A motor's encoder cover needs a seal where it meets the body.
- Both joint faces are flat but for cored pockets, with the same outline: an 80 mm square whose sides are 53 mm wide between corner cut-outs of 5.3 mm radius; outer corners R3.
- The seal must cover the pockets: in the cover a groove of 32 x 3 mm along each side, its middle 36.2 mm from the centre, and in both faces a round one of up to 6.3 mm at each of the four outer corners without a cover screw.
- Metal stops hold the faces 1.2 mm apart.
- A round lip of 66.9 mm diameter passes through the middle.
- Four M3 screws pass at (35, -21.5) from the centre and every quarter turn from there.
- Dust and splashing water must stay out (IP64), at up to about 115 °C.
- The seal must not stand out beyond the joint before it is squeezed.
- It comes off whenever the cover is opened.
- Quantity: 20,000 a year.

The gap is fixed at 1.2 mm, so thickness sets the squeeze. A 1.5 mm sheet gives 0.3 / 1.5 = 20%, however hard the screws are pulled.

Silicone stands 115 °C. The part is flat and has one thickness, so a steel-rule die cuts it from sheet and no mould is needed.

The outline follows the joint but stays 0.3 mm inside it, so that nothing stands out before the squeeze. Rubber keeps its volume: squeezed by a fifth, a 6 mm band grows 1.5 mm wider, and it has only 0.6 mm before it meets the lip and the joint's edge. A bead of up to about 1 mm therefore shows round the closed joint, where no pocket takes it up. The 67.5 mm bore clears the lip by 0.3 mm all round, and 3.4 mm holes clear the screws. At least 5.6 mm of rubber remains between each screw hole and the bore. Along the cover's grooves the rubber bears on only 2 mm outside them and 1 mm inside; the outer strip joins up past the round pockets into an unbroken ring, but narrows there to 1.4 mm.

The part in FreeCAD (millimetres):

```python
"""Cover gasket."""

import math

import FreeCAD as App
import Part
from FreeCAD import Vector

FRAME = 80
HALF = FRAME / 2
FLAT = 53                       # width of each side, between the relieved corners
RELIEF_R, LOBE_R = 5.3, 3       # each relief clears an M5 mounting screw with its 10 mm washer (ISO 7089)
COVER_AT = (35, -21.5)          # the first of four cover screws
GASKET_T, GASKET_INSET, GASKET_BORE, GASKET_HOLE = 1.5, 0.3, 67.5, 3.4


def pinwheel(at):
    """Four places, a quarter turn apart."""
    x, y = at
    return [(x, y), (-y, x), (-x, -y), (y, -x)]


COVER_SCREWS = pinwheel(COVER_AT)


def frame_outline(inset=0):
    """The square with relieved corners that housing, shield, gasket and cover share."""
    a = HALF - inset
    b = FLAT / 2 - inset
    lobe = LOBE_R - inset
    relief = RELIEF_R + inset
    lobe_mid = lobe * (1 - math.sqrt(0.5))
    relief_mid = relief * (1 - math.sqrt(0.5))

    # one side and the relieved corner after it, counterclockwise
    quarter = [
        (a, lobe - b),
        (a, b - lobe), (a - lobe_mid, b - lobe_mid), (a - lobe, b),
        (b + relief, b), (b + relief_mid, b + relief_mid), (b, b + relief),
        (b, a - lobe), (b - lobe_mid, a - lobe_mid), (b - lobe, a),
    ]
    edges = []
    for points in zip(*[pinwheel(at) for at in quarter]):
        p = [Vector(x, y, 0) for x, y in points]
        edges += [
            Part.LineSegment(p[0], p[1]).toShape(),
            Part.Arc(p[1], p[2], p[3]).toShape(),
            Part.LineSegment(p[3], p[4]).toShape(),
            Part.Arc(p[4], p[5], p[6]).toShape(),
            Part.LineSegment(p[6], p[7]).toShape(),
            Part.Arc(p[7], p[8], p[9]).toShape(),
        ]
    return Part.Face(Part.Wire(edges))


gasket = frame_outline(inset=GASKET_INSET).extrude(Vector(0, 0, GASKET_T))
gasket = gasket.cut(Part.makeCylinder(GASKET_BORE / 2, GASKET_T + 2, Vector(0, 0, -1)))
for x, y in COVER_SCREWS:
    gasket = gasket.cut(Part.makeCylinder(GASKET_HOLE / 2, GASKET_T + 2, Vector(x, y, -1)))

result = gasket
Part.show(result)
```
